A sprung robot wheel slides on steel rods, with a coil spring round each rod. This part sits at both ends of every spring, centres it and sets where the travel ends.
- Rod 12 mm in diameter. At rest, the two faces that the seats bear on are 55 mm apart.
- The moving face has a 22 mm bore mouth round the rod; the seat must cover it and keep the ball bush in.
- Spring: 27 mm outside, 22.6 mm inside, 71 mm free, 2.8 N/mm. It should press with about 60 N at rest.
- After 20 mm more travel, the two seats meet through a rubber washer 20 mm in diameter and 4 mm thick.
- Load at that stop: about 200 N a rod.
- Room: 32 mm in diameter.
- 8,000 a year, all alike.

Eight thousand small alike rings pay for a mould. Acetal slides on a steel rod without grease and doesn't chafe the spring.

The flange is 3 mm thick. Two of them leave 55 − 6 = 49 mm for the spring, which gives (71 − 49) × 2.8 = 62 N. At 29 mm in diameter it supports the whole coil and closes the 22 mm bore mouth.

The spigot is the travel stop. The two seats share what is left after washer and travel: (55 − 4 − 20) / 2 = 15.5 mm each. It is 22.2 mm thick at the flange, 0.2 mm clear of the spring all round, and its end reaches past the washer's outer edge. There, 200 N on about 195 mm² is only 1 MPa.

The bore is 12.3 mm at its narrow end. The bore has 0.6 degrees of draft and the spigot 0.74, so the seat leaves a plain two-part mould.

The part in CadQuery (millimetres):

```python
"""Spring seat."""

import math
import cadquery as cq

ROD_D = 12
ROD_L = 161
DROOP, BUMP = 20, 20  # the wheel's travel along the rods, down and up from rest
BUFFER_T = 4
SOCKET_DEPTH = 6
ROD_FREE = ROD_L - 2 * SOCKET_DEPTH
CARRIER = (32, 120, 70)
CARRIER_AT = BUFFER_T + DROOP  # along a rod, from the block that holds its lower end to the carrier, which slides with the wheel
CARRIER_TOP = CARRIER_AT + CARRIER[2]
SPRING_SEAT_H, SPRING_SEAT_FLANGE, SEAT_D, SEAT_BORE = (ROD_FREE - CARRIER_TOP - BUMP - BUFFER_T) / 2, 3, 29, ROD_D + 0.3
WHEEL_SPRING = dict(wire=2.2, outer=27, active_coils=5.5, free_length=71, fitted_length=ROD_FREE - CARRIER_TOP - 2 * SPRING_SEAT_FLANGE)


def tan(degrees):
    return math.tan(math.radians(degrees))


bore, spigot, draft = SEAT_BORE / 2, WHEEL_SPRING["outer"] / 2 - WHEEL_SPRING["wire"] - 0.2, SPRING_SEAT_H * tan(0.6)
seat = (
    cq.Workplane("XZ")
    .polyline([
        (bore + draft, 0),
        (SEAT_D / 2, 0),
        (SEAT_D / 2, SPRING_SEAT_FLANGE),
        (spigot, SPRING_SEAT_FLANGE),
        (spigot - draft, SPRING_SEAT_H),
        (bore, SPRING_SEAT_H),
    ])
    .close()
    .revolve(360, (0, 0, 0), (0, 1, 0))
)

result = seat
```
